M8 bolts of grade 8.8 pass upright through a hollow frame rail and hold an engine shelf and a control box on it. Tightened alone, they would squeeze the rail's walls together. Design the piece that stops this.

- Rail: steel tube 40 mm wide, 60 mm high, 4 mm wall.
- Bolt: 8 mm, with up to 17 kN of preload.
- The upper wall has only a 9 mm bolt hole. The lower wall may be opened as far as the piece needs, and the piece goes in from there.
- What is clamped below the rail must still lie flat on its underside.
- Engine vibration and rain.
- Fifty a year.

The bolt's force should run through a stiff post, not through the rail's walls. A plain piece of mild steel tube, sawn to length, does this.

It goes in from below, stands against the inside of the upper wall and ends flush with the rail's underside. Its length is therefore 60 - 4 = 56 mm. If it were longer it would stick out and hold the clamped part off the rail; if shorter, the lower wall would bend. A cold-formed rail may be 0.6 mm off in height and 0.4 mm in wall, so 56 mm is only the drawn length. Before plating, measure the depth from the rail's underside to the inside of its upper wall at the holes, and saw and file the sleeves to that.

The outside is 14 mm and the wall 2.5 mm, which leaves a 9 mm bore for the bolt. The ring's area is 90 mm2, so 17 kN gives 188 MPa, under the steel's 235 MPa. A 2 mm wall on the same bore would have only 69 mm2 and would reach 246 MPa. Zinc plating protects it where paint can't reach.

The part in CadQuery (millimetres):

```python
"""Rail sleeve."""

import cadquery as cq

CRUSH_SLEEVE = {6: 10, 8: 14}
RAIL_H, RAIL_WALL = 60, 4


def sawn_round(d, length, wall):
    """Round tube along Z about its middle."""
    return cq.Workplane("XY").circle(d / 2).circle(d / 2 - wall).extrude(length / 2, both=True)


result = sawn_round(CRUSH_SLEEVE[8], RAIL_H - RAIL_WALL, 2.5)
```
